Job: hold a microplate while it travels under a row of needles. It also catches the liquid that primes them, at least 15 ml, to the left of the plate.

Datum: centre of the plate's seat; z up.

- Plate: 127.76 x 85.48 mm, loaded from above, lying either lengthwise or turned by 90°.
- Below: a magnetic steel plate, top at z −6, 3 thick, with bars 16 wide along y ±54, out to x ±61, and a spine from x −35 to 13 that leaves to the rear. Pins of 3 mm stand 3 high at (54, −54) and (−54, 54).
- A spring clip is screwed on at (54, −54), z 8. Its 6 mm fingers reach 12.3 mm toward the plate, along x and y, down to z 1.2.
- Spills go into a groove below, y −54 to −28.
- Room: x −91 to 90, y ±70, z −13 to 18.

It carries 50 N from a leaning hand, lifts off by hand for cleaning with ethanol, and is needed 1,500 times a year.

Nest, trough and drain in one washable piece at this volume mean an ABS moulding, cored from below to walls of 2 to 2.5 mm for the most part. They thin to 1.3 mm behind the nest's relieved corners. Beside the trough and at the nest's ends, where no core fits, they are 3 to 4 mm thick, and the ledges are solid, up to 7 x 5 mm: expect sink marks and slower cooling there.

Two crossed rectangles of 128.4 x 86.2 mm form the nest, so the plate fits either way round with 0.6 to 0.7 mm of play. A lead-in at the rim guides it, and relieved corners keep it from jamming. It rests on 3 mm ledges under its ends. Between them a pan slopes 1° to a spout over the groove.

The priming trough is 130 x 19 mm and 8.5 mm deep, about 20 ml.

One pin enters a round 3.15 mm hole. The other enters a slot that points at the first, so the pin spacing need not be exact. Two 6 x 3 mm magnets, in pockets at the other two corners, hold the carrier on the steel and let go to a pull. Pockets beside the clip's seat give its fingers room to spring.

CAD program (build123d, mm):

```python
"""Carrier."""

import math
from build123d import *

GROOVE_Y = 45
NEST, NEST_L, NEST_W = (79, 86, 43), 128.4, 86.2
NEST_DRAFT, LEDGE = 0.5, 3  # a ledge lies under each end of the plate
CARRIER_X, CARRIER_D, CARRIER_WALL = (-90, 67.5), 137, 2.5  # from the middle of the nest
CARRIER_Z = (-9, 8, 12)  # underside, rim, raised left end
CARRIER_R, PAN_R = 1.2, 0.8  # inside corners of the walls and of the pan
TROUGH_X, TROUGH_W, TROUGH_L, TROUGH_Z = -77.3, 19, 130, 3.5
PAN_DEEP, PAN_FALL, SPOUT = 2, 1, (-58, GROOVE_Y - NEST[1] + 6)  # under the plate a pan slopes to a spout over the deck's groove
CLIP_AT = (54, -54)
CLIP_W = 8
CARRIER_PINS, MAGNETS = [CLIP_AT, (-54, 54)], [(-54, -54), (54, 54)]  # the carrier lifts off its plate for cleaning
PIN_D = 3
MAGNET = (6, 3)
SHEET = 3
SLIDE_X = 68
BRACKET_W = 48
UP = (0, 0, 1)
DOWN = (0, 0, -1)


def tan(degrees):
    return math.tan(math.radians(degrees))


def block(x, y, z):
    return Solid.make_box(x[1] - x[0], y[1] - y[0], z[1] - z[0], Plane((x[0], y[0], z[0])))


def boss(end, d, length):
    """A drafted boss that hangs from above down to end."""
    return Solid.make_cone(d / 2, d / 2 + length * tan(0.75), length, Plane(end))


def cored(mouth, d, depth):
    """A moulded hole that narrows upward."""
    return Solid.make_cone(d / 2, d / 2 - depth * tan(0.6), depth, Plane(mouth))


def bore(point, way, d, depth):
    return Solid.make_cylinder(d / 2, depth, Plane(point, z_dir=way))


def nest_cross(grow, length=NEST_L):
    with BuildSketch(mode=Mode.PRIVATE) as cross:
        Rectangle(length + 2 * grow, NEST_W + 2 * grow)
        Rectangle(NEST_W + 2 * grow, length + 2 * grow)
    return cross.sketch


def carrier_body(inset=0.0):
    """About the middle of the nest's floor."""
    (left, right), (base, top, raised) = CARRIER_X, CARRIER_Z
    with BuildPart(mode=Mode.PRIVATE) as body:
        with BuildSketch(Plane.XY.offset(base)):
            with Locations(((left + right) / 2, 0)):
                RectangleRounded(right - left - 2 * inset, CARRIER_D - 2 * inset, 6 - inset)
        extrude(amount=raised - base - inset, taper=0.75)
        add(block((-NEST_W / 2 - 0.3, 100), (-100, 100), (top - inset, 20)), mode=Mode.SUBTRACT)
    return body.part


def pan_floor(deep):
    return Plane((0, 0, -deep), z_dir=(-tan(PAN_FALL), 0, 1))


def clip_pockets(grow, deep):
    with BuildPart(mode=Mode.PRIVATE) as pockets:
        with BuildSketch(Plane.XY.offset(-deep)):
            with Locations((CLIP_AT[0] - grow, -NEST_W / 2), Location((NEST_W / 2, CLIP_AT[1] + grow), 90)):  # their walls meet in the corner
                RectangleRounded(CLIP_W + 2 + 4 * grow, 6 + 2 * grow, 1)
        extrude(amount=20, taper=-1)
        split(bisect_by=pan_floor(deep))
    return pockets.part


def pan(grow, deep):
    with BuildPart(mode=Mode.PRIVATE) as hollow:
        extrude(nest_cross(grow).moved(Pos(0, 0, -deep - 2)), amount=20, taper=-0.75)
        split(bisect_by=pan_floor(deep))
    return hollow.part


def tongue_notch():
    x = SLIDE_X - NEST[0]
    return block((x - BRACKET_W / 2 - 1, x + BRACKET_W / 2 + 1), (CARRIER_D / 2 - 4, 120), (-50, CARRIER_Z[0] + SHEET))


(base, top, raised), wall, seat = CARRIER_Z, CARRIER_WALL, CARRIER_Z[0] + SHEET
corners = [(i * a / 2, j * b / 2) for a, b in ((NEST_L, NEST_W), (NEST_W, NEST_L)) for i in (-1, 1) for j in (-1, 1)]
with BuildPart(mode=Mode.PRIVATE) as room:  # cored out from below
    add(carrier_body(wall))
    add(pan(wall, PAN_DEEP + 2), mode=Mode.SUBTRACT)
    with BuildSketch(Plane.XY.offset(TROUGH_Z - wall)):
        with Locations((TROUGH_X, 0)):
            Rectangle(TROUGH_W + 2 * wall, CARRIER_D)
    extrude(amount=20, taper=-0.75, mode=Mode.SUBTRACT)
    add(clip_pockets(2, PAN_DEEP + 2), mode=Mode.SUBTRACT)
    fillet(room.edges().filter_by(lambda e: e.center().Z > base + 1 and not e.is_interior), CARRIER_R)
    add([boss((*p, seat), d, 20) for points, d in ((CARRIER_PINS, 7), (MAGNETS, 9)) for p in points], mode=Mode.SUBTRACT)
with BuildPart() as carrier:
    add(carrier_body())
    add(room.part, mode=Mode.SUBTRACT)
    extrude(nest_cross(0), amount=20, taper=-NEST_DRAFT, mode=Mode.SUBTRACT)
    for z, x in ((top, (-NEST_W / 2 - 0.3, 100)), (raised, (-100, -NEST_W / 2 - 0.3))):  # lead-in
        add(extrude(nest_cross(0).moved(Pos(0, 0, z - 1.5)), amount=1.5, taper=-30, mode=Mode.PRIVATE) & block(x, (-100, 100), (0, 20)), mode=Mode.SUBTRACT)
    add([boss((*p, 0), 2.6, 20) for p in corners] + [clip_pockets(0, PAN_DEEP)], mode=Mode.SUBTRACT)
    add(extrude(nest_cross(0, NEST_L - 2 * LEDGE), amount=base, taper=NEST_DRAFT, mode=Mode.PRIVATE) & pan(wall, PAN_DEEP), mode=Mode.SUBTRACT)
    fillet(carrier.faces().sort_by_distance((0, 0, -PAN_DEEP))[0].edges(), PAN_R)
    with BuildSketch(Plane.XY.offset(TROUGH_Z)):
        with Locations((TROUGH_X, 0)):
            RectangleRounded(TROUGH_W, TROUGH_L, 3)
    extrude(amount=raised, taper=-2, mode=Mode.SUBTRACT)
    fillet(carrier.faces().sort_by_distance((TROUGH_X, 0, TROUGH_Z))[0].edges(), CARRIER_R)
    add(boss((*SPOUT, base - 2), 6, 7))
    add([cored((*SPOUT, base - 2), 3.2, 12), bore((*CLIP_AT, top), DOWN, 2.4, 7)], mode=Mode.SUBTRACT)
    add([cored((x, y, seat), d, (raised if x < 0 else top) - wall - seat) for points, d in ((CARRIER_PINS[1:], PIN_D), (MAGNETS, 5)) for x, y in points], mode=Mode.SUBTRACT)
    add([bore((*p, seat), UP, MAGNET[0] + 0.1, MAGNET[1]) for p in MAGNETS], mode=Mode.SUBTRACT)
    with BuildSketch(Plane.XY.offset(seat)):  # a hole and a slot for the pins
        with Locations(CARRIER_PINS[0]):
            Circle(PIN_D / 2 + 0.075)
        with Locations(CARRIER_PINS[1]):
            SlotOverall(PIN_D + 1, PIN_D + 0.15, -45)
    extrude(amount=4.5, taper=0.6, mode=Mode.SUBTRACT)
    add(tongue_notch(), mode=Mode.SUBTRACT)

result = carrier.part
```
